We need the pivot that joins a drum pedal's footboard to its heel. Distances run from the pedal's middle plane, along the hinge axis.

1. The board has two solid aluminium lugs, from 20.3 to 33.5 mm on each side, with 5.0 mm holes in line.
2. Between them, two plastic bushes sit in the heel from 11.9 to 19.9 mm on each side. Their bore is 5.2 mm before they are pressed in.
3. The lugs reach 4.5 mm above and below the axis, with a 0.5 mm chamfer along the top. Whatever bears on their outer faces must stay within that height.
4. The foot's load on the hinge is 300 N at worst, shared by both sides.
5. It is fitted from the side once board and heel are together, and is never taken out again.
6. Socks and trouser legs brush past both ends.
7. Sweat and damp storage.
8. 30,000 a year, one per pedal.

Since the joint is never reopened, a rivet is the simplest answer: no clip, no thread and nothing to shake loose. It is cold headed from C10C steel, soft enough for its tail to be spun over after fitting, and chrome plated against sweat. Spinning cracks the chrome on the tail, so the tail is lacquered once it is formed.

The shank is 4.9 mm, which slips through the 5.0 mm lugs and runs in the bushes. Its 67 mm length is the distance over the lugs. It is made about 3 mm longer, to 70 mm, for the tail: 59 mm³ / 18.9 mm² = 3.1 mm. Each side carries 150 N, with about 11 mm between the middles of bush and lug: 150 × 11 / 11.6 = 142 MPa in bending.

The head is 8 mm across and 2 mm high, and the formed tail 7.5 mm and 1.8 mm. Both overlap the hole by more than 1 mm all round, yet stay within the lug's 9 mm height. They are low domes, so cloth does not catch.

The part in OpenSCAD (millimetres):

```openscad
// Hinge pin, drawn with its tail formed. z = 0 is the outer face of a lug, 33.5 from the pedal's middle plane.

$fn = 96;

HINGE_PIN_D = 4.9;
HEEL_HALF = 33.5;

HINGE_SHANK = [[HINGE_PIN_D / 2, -2 * HEEL_HALF], [HINGE_PIN_D / 2, 0]];  // [radius, z] from the tip
HINGE_HEAD = [8, 2];    // [diameter, height]
HINGE_TAIL = [7.5, 1.8];

// The profile of a low round head, from its rim to the axis.
function dome(d, h, z = 0, way = 1) = [
    [d / 2, z],
    for (a = [0:18:72]) [d / 2 * cos(a), z + way * (0.5 + (h - 0.5) * sin(a))],
    [0, z + way * h]
];

function reversed(points) = [for (i = [len(points) - 1:-1:0]) points[i]];

// A pin with its head on z = 0 and its shank toward -z.
module rivet(shank, head, tail) {
    rotate_extrude()
        polygon(concat(
            reversed(dome(tail[0], tail[1], shank[0][1], -1)),
            shank,
            dome(head[0], head[1])
        ));
}

rivet(HINGE_SHANK, HINGE_HEAD, HINGE_TAIL);
```
